Four of these hang from a drone's lower plate and carry its engine through rubber. If the rubber tears, the engine must not drop.

Heights go down from the plate's underside.

- Plate: 3 mm thick; an M5 x 12 screw comes through it from above.
- Engine carrier: a 4 mm plate with a 14 mm hole, its top at 40.
- Isolators: one above and one below the carrier, 24 mm across, bore 7.7. Each is 9 mm thick when free and must be held at 8, however hard the nut is tightened.
- Below them: a washer of 18 x 1.6 mm with 6.4 bore, and an M6 lock nut 7 mm high.

Each place sees 120 N up or down at a hard landing and about 30 N sideways. 400 a year.

Squeeze must not depend on the nut, so the post has a shoulder for the washer. An 8 mm spigot, 20 mm long, passes both isolators: 8 + 4 + 8. The washer stops on its end, and together the two rubbers are squeezed by exactly 2 mm. The spigot runs right through the carrier's 14 mm hole, and the 18 mm washer can't pass that hole, so the engine stays up without rubber.

The body above is 32 mm long, from plate to isolator, and 18 mm across, to give the upper rubber a seat. Its head is tapped M5, 14 mm deep, for the 9 mm of screw that reach it. An M6 stud of 11 mm takes washer and nut, 8.6 mm together.

A side load of 30 N at mid-carrier bends the spigot's root with 0.3 N m, about 6 MPa. It is turned in 7075 from one bar.

The part in CadQuery (millimetres):

```python
"""Engine post. Its spigot passes both isolators, so the engine stays captive if the rubber fails.

Here z counts up from the spigot's root, where the upper isolator bears; the plate's underside is at z = 32.
"""

import cadquery as cq

ARM_Z = 385
PLATE_T = 3
CLAMP_H = 20
PLATE_TOP = ARM_Z - CLAMP_H
PLATE_Z = PLATE_TOP - PLATE_T
ENGINE = (-54, 0, 263)
PILLAR_H = 55
CRADLE_Z = ENGINE[2] + PILLAR_H
CRADLE_T = 4
RUBBER_T = 8
MOUNT_SPIGOT = 8
MOUNT_POST_D = 18
MOUNT_STUD = 11
MOUNT_TAP = 14
MOUNT_POST_L = PLATE_Z - CRADLE_Z - CRADLE_T - RUBBER_T

MOUNT_GRIP = CRADLE_T + 2 * RUBBER_T

r, end = MOUNT_POST_D / 2, -MOUNT_GRIP - MOUNT_STUD
pillar = (
    cq.Workplane("XZ")
    .polyline([
        (0, end), (2.3, end), (3, end + 0.7), (3, -MOUNT_GRIP),
        (MOUNT_SPIGOT / 2, -MOUNT_GRIP), (MOUNT_SPIGOT / 2, 0),
        (r, 0), (r, MOUNT_POST_L - 0.5), (r - 0.5, MOUNT_POST_L),
        (2.5, MOUNT_POST_L), (2.5, MOUNT_POST_L - MOUNT_TAP), (0, MOUNT_POST_L - MOUNT_TAP),
    ])
    .close()
    .revolve(360, (0, 0, 0), (0, 1, 0))
)

result = pillar
```
